A washer's needle manifold must come off its carrier by hand for cleaning. This part joins the two. Positions are x and height from the middle of the manifold's lower rear edge.

- Manifold: plastic, 78 mm wide, 24 mm high, with M3 threads in its rear at (±27, 10).
- Liquid passes straight from carrier to manifold at (9, 15.5) and (−9, 6). Spigots with O-rings 8.1 mm across enter 7.5 mm sockets that have 8.7 mm lead-ins. The rings must arrive undamaged.
- Carrier: two 3 mm dowels at (±48, 19.5), standing out 8.5 mm, and M4 threads at (±48, 12) for hand screws with 10 mm heads.
- The manifold should hang by itself with the hand screws out. It weighs under 0.1 kg.
- Wet surroundings; 200 a year.

The manifold is narrower than the spacing of dowels and hand screws, so a plate behind it carries ears on both sides. It is milled from 6061, 110 x 28 mm and 3 mm thick, and anodised against the wet. Outline and holes are cut from the back in one holding, because dowels and spigots must line up together.

The dowel holes are reamed to 3.2 mm. They slide over 3 mm pins by hand, and with 5.5 mm of pin beyond the plate the head stays hung when the screws are out. The screw holes are 4.5 mm, so only the dowels locate.

The two port holes are 9 mm across. An 8.1 mm O-ring passes with 0.45 mm all round and first touches the socket's lead-in, not a metal edge. Two countersunk M3 screws hold the manifold from behind. Their heads lie flush, so the plate sits flat on the carrier.

The model, in build123d:

```python
"""Head plate. x and z are the brief's x and height; y runs backward from the middle of the manifold's depth, so its rear edge lies at y = 9."""

from typing import NamedTuple
from build123d import *

UP = (0, 0, 1)
RIGHT = (1, 0, 0)
BACK = (0, 1, 0)
FRONT = (0, -1, 0)
LOW = (Align.CENTER, Align.CENTER, Align.MIN)
PITCH = {3: 0.5, 4: 0.7, 5: 0.8, 6: 1, 8: 1.25, 10: 1.5}
M3_FREE = 3.4
M4_FREE = 4.5
M3_SINK = 6.8
REAM_STOCK, REAM_ROOM = 0.2, 0.6  # a reamer's pilot hole is so much narrower and deeper


class Holes(NamedTuple):
    """Like holes: their mouths, the way into the metal, and how they are finished (drill, flat, ream, bore or tap)."""

    at: list
    way: tuple
    d: float
    depth: float
    kind: str = "drill"
    blind: bool = False
    mouth: float = 0  # diameter of the 90 degree lead-in or countersink

    @property
    def pilot(self):
        """Diameter and depth of the hole that is drilled first."""
        less, more = {"tap": (PITCH.get(self.d, 0), 3 * PITCH.get(self.d, 0)), "ream": (REAM_STOCK, REAM_ROOM)}.get(self.kind, (0, 0))
        return self.d - less, self.depth + more * self.blind

    def cut(self):
        with Locations(*[Plane(p, z_dir=self.way) for p in self.at]):
            Cylinder(self.d / 2, self.depth, align=LOW, mode=Mode.SUBTRACT)
            if self.pilot[1] > self.depth:
                Cylinder(self.pilot[0] / 2, self.pilot[1], align=LOW, mode=Mode.SUBTRACT)
            if self.mouth:
                Cone(self.mouth / 2, self.d / 2, (self.mouth - self.d) / 2, align=LOW, mode=Mode.SUBTRACT)

    def far_end(self, mouth=0):
        """The same holes, as they are entered from their other end."""
        return self._replace(at=moved(self.at, Vector(self.way) * self.depth), way=tuple(-Vector(self.way)), mouth=mouth or self.mouth)

    def seats(self, on=(0, 0, 0), out=0.0, turned=False):
        """A place at each mouth, for a piece that lies at on; its z points out of the hole, or into it if turned."""
        way = Vector(self.way)
        return [Plane(Vector(p) + Vector(on) - way * out, z_dir=way if turned else -way).location for p in self.at]

    def threads(self):
        return [{"male": False, "d": self.d, "pitch": PITCH[self.d], "from": p, "to": Vector(p) + Vector(self.way) * self.depth} for p in self.at]


def both(half, middle=0):
    return middle - half, middle + half


def moved(points, by):
    return [tuple(Vector(p) + Vector(by)) for p in points]


WELL_PITCH = 9
HEAD_W = 18
HEAD_H = 24
BACKING_T = 3
BACKING_L = 110
ARM_DROP = 4
NEEDLE_GAP = 2
SUCTION_BORE, SUPPLY_BORE = (NEEDLE_GAP / 2, 15.5, 5, 6), (-2.6, 6, 4.2, 5)  # y, z, diameter, thread of the plugs
PORT_SOCKETS = Holes([(WELL_PITCH, HEAD_W / 2, SUCTION_BORE[1]), (-WELL_PITCH, HEAD_W / 2, SUPPLY_BORE[1])], FRONT, 7.5, 5, "ream", True, 8.7)
HEAD_TAPS = Holes([(x, HEAD_W / 2, 10) for x in both(3 * WELL_PITCH)], FRONT, 3, 7.8, "tap", True)
BACKING_Y = HEAD_W / 2 + BACKING_T
BACKING_SCREWS = Holes(moved(HEAD_TAPS.at, (0, BACKING_T, 0)), FRONT, M3_FREE, BACKING_T, mouth=M3_SINK)
BACKING_PORTS = Holes(moved(PORT_SOCKETS.at, (0, BACKING_T, 0)), FRONT, 9, BACKING_T)  # the O-rings pass untouched, and first meet the lead-ins of the sockets
THUMB_X = 48
BACKING_THUMBS = Holes([(x, BACKING_Y, 12) for x in both(THUMB_X)], FRONT, M4_FREE, BACKING_T)
BACKING_DOWELS = Holes([(x, BACKING_Y, 19.5) for x in both(THUMB_X)], FRONT, 3.2, BACKING_T, "ream", mouth=3.8)


def outline(points, radius=0.0):
    """A closed outline; a point's third number, or else radius, rounds its corner."""
    with BuildSketch() as shape:
        Polygon(*[p[:2] for p in points], align=None)
        for p in points:
            if r := p[2] if len(p) > 2 else radius:
                fillet(shape.vertices().sort_by_distance((*p[:2], 0))[0], r)
    return shape.sketch


def along(axis, section, span, mode=Mode.ADD):
    """Extrudes a section over span along an axis. Its coordinates are y, z for "x"; x, z for "y"; x, y for "z"."""
    plane, way = {"x": (Plane.YZ, RIGHT), "y": (Plane.XZ, BACK), "z": (Plane.XY, UP)}[axis]
    extrude(Pos(Vector(way) * min(span)) * (plane * section), abs(span[1] - span[0]), dir=way, mode=mode)


def rounded(x, y, w, h, r):
    return outline([(x - w / 2, y - h / 2), (x + w / 2, y - h / 2), (x + w / 2, y + h / 2), (x - w / 2, y + h / 2)], r)


def cut(*sets):
    for holes in sets:
        holes.cut()


def head_bar(drop):
    return rounded(0, (HEAD_H - drop) / 2, BACKING_L, HEAD_H + drop, 2)


with BuildPart() as plate:
    along("y", head_bar(ARM_DROP), (HEAD_W / 2, BACKING_Y))
    cut(BACKING_SCREWS, BACKING_PORTS, BACKING_THUMBS, BACKING_DOWELS)

result = plate.part
```
